- The main cold surface of a laboratory reflux condenser: water climbs inside, vapour condenses outside. At least 210 cm² of outer surface is wanted from this part.
- Datum: the condenser's axis, level with the centre of the part's lower end.
- Both ends are fused to glass tube of 7 mm outside and 4.6 mm bore, centred 12 mm from the axis. The upper end lies 157.6 mm above the lower and 24° further round, counterclockwise seen from above.
- It stands in a round glass body of 36.8 mm bore.
- An upright 7 mm tube, the central tube, passes through its middle, 2 mm off the axis toward the part's upper end. Below the part, a bottom bend joins the foot of this tube to the part's lower end.
- Water up to 0.5 bar at 1 L/min; vapour up to 180 °C; solvents and acids, other than hydrofluoric and hot phosphoric.
- 2,000 a year.

Surface sets the least number of turns, which is thirteen. One turn at 12 mm radius holds about 76 mm of tube, or 16.8 cm² at 7 mm outside diameter. Fourteen turns and the extra 24° give about 236 cm², with some in reserve.

Over 157.6 mm of height that makes a pitch of 11.2 mm. The turns stand 4.1 mm apart, which leaves room to wind them hot and for vapour to reach the inner side. The helix is 31 mm outside, 2.9 mm clear of the body, and its 17 mm bore clears the upright tube by 3 mm.

The tube is borosilicate glass 3.3 with a 1.2 mm wall, matching the ends it is fused to. At 0.5 bar its hoop stress is only about 0.1 MPa. It is wound hot on a mandrel, right-handed and at one constant pitch, with no tails, so both ends stay open for the flame.

The part in CadQuery (millimetres):

```python
"""Coil."""

from math import atan2, ceil, cos, degrees, radians, sin
import cadquery as cq

TUBE_D = 7
TUBE_WALL = 1.2
BEND_R = CLAMP_L = 1.5 * TUBE_D  # the tightest bend, and the shortest straight between two bends
COIL_R, FULL_TURNS = 12, 14
PITCH = 11.2
KNEE_ANGLE, KNEE_TILT, LOOP_TURN, LOOP_ANGLE = 85, 45, 35, 170  # the bottom bend dives inside the coil's outline
FOOT_TILT = 30
FOOT_BEARING = 307


def arc(start, heading, toward, angle):
    """The end and end heading of the tightest bend, from start along heading and toward one side."""
    side = (toward - heading * heading.dot(toward)).normalized()
    a = radians(angle)
    end = start + (heading * sin(a) + side * (1 - cos(a))) * BEND_R
    return end, heading * cos(a) + side * sin(a)


def arc_to(start, heading, new_heading):
    return arc(start, heading, new_heading, degrees(heading.getAngle(new_heading)))


def loop_end():
    """The end and heading of the bottom bend, as if the coil's lower end were at (0, COIL_R, 0); it is drawn a quarter turn back, at (COIL_R, 0, 0)."""
    start = cq.Vector(0, COIL_R, 0)
    dive = cq.Vector(0, -cos(radians(KNEE_TILT)), -sin(radians(KNEE_TILT)))
    knee, heading = arc(start, cq.Vector(1, 0, 0), dive, KNEE_ANGLE)
    inward = start + dive * BEND_R - knee
    turn = radians(LOOP_TURN)
    toward = inward * cos(turn) + heading.cross(inward) * sin(turn)
    return arc(knee + heading * CLAMP_L, heading, toward, LOOP_ANGLE)


def foot_end():
    """The end of the central tube's foot, from the bottom bend until it stands upright."""
    tilt, bearing = radians(FOOT_TILT), radians(FOOT_BEARING)
    lean = cq.Vector(sin(tilt) * cos(bearing), sin(tilt) * sin(bearing), cos(tilt))
    heel, heading = arc_to(*loop_end(), lean)
    return arc_to(heel + heading * CLAMP_L, heading, cq.Vector(0, 0, 1))[0]


FOOT = foot_end()
LOOP_SPIN = degrees(atan2(FOOT.y, -FOOT.x))
COIL_ANGLE = 360 * FULL_TURNS + 90 - LOOP_SPIN

turns = COIL_ANGLE / 360
edges = []
for n in range(ceil(turns)):
    helix = cq.Wire.makeHelix(PITCH, PITCH * min(1, turns - n), COIL_R, center=cq.Vector(0, 0, n * PITCH))
    edges.extend(helix.Edges())
path = cq.Wire.assembleEdges(edges)

result = (
    cq.Workplane("XZ", origin=(COIL_R, 0, 0))
    .circle(TUBE_D / 2)
    .circle(TUBE_D / 2 - TUBE_WALL)
    .sweep(path, isFrenet=True, transition="transformed")
)
```
